On a turntable rig, a sprung needle feeds current down onto a 4 mm disc at the centre of rotation. This part hangs the needle's holder from an overhead beam. The datum is the axis of rotation, with y along the beam.

- The beam's flat underside begins at y = 48. A T-slot runs along its middle and takes M6 nuts that slide in y.
- The needle's holder is an insulating bush on the axis: M12 thread, a 20 mm head above, and a nut 18 mm across flats below. Its thread can clamp up to 11 mm.
- The needle must be adjustable by at least 4 mm each way, in x and in y, and then stay put.
- The spring's force is 1.7 N; a careless hand may push with 50 N at the axis.
- Yearly need: 2.

Centring in two directions needs no slide mechanism. The beam's nuts already move along y, so the plate only needs slots across it: two, 6.6 mm wide, with 5 mm of shift each way in x. Two screws, at y = 78 and 115, also stop the plate from turning.

It is a length of 40 x 10 mm flat 6061 bar, sawn to 170 mm. The two slots and the 13 mm hole for the bush are cut in one set-up, so they stay in line.

The 50 N push bends it most at the first slot, where 23.4 mm of width is left. The stress is 50 × 78 / (23.4 × 10² / 6) = 10 MPa, so the plate springs back and the needle keeps its place. Tumbling takes off the saw's burrs.

CAD program (build123d, mm):

```python
"""Contact plate."""

from build123d import *

CLEAR = {2: 2.2, 2.5: 2.7, 3: 3.4, 4: 4.5, 6: 6.6, 8: 9, 12: 13}  # clearance holes by thread
PLATE_W, PLATE_T, PLATE_Y = 40, 10, (-35, 135)  # contact plate under the beam
PLATE_SCREWS, PLATE_SHIFT = (78, 115), 5  # in cross slots, which let the needle go so far each way
BUSH_M = 12
UP = (Align.CENTER, Align.CENTER, Align.MIN)

with BuildPart() as plate:
    with Locations((0, sum(PLATE_Y) / 2)):
        Box(PLATE_W, PLATE_Y[1] - PLATE_Y[0], PLATE_T, align=UP)
    Hole(CLEAR[BUSH_M] / 2)
    with BuildSketch():
        with Locations(*[(0, y) for y in PLATE_SCREWS]):
            SlotCenterToCenter(2 * PLATE_SHIFT, CLEAR[6])
    extrude(amount=PLATE_T, mode=Mode.SUBTRACT)

result = plate.part
```
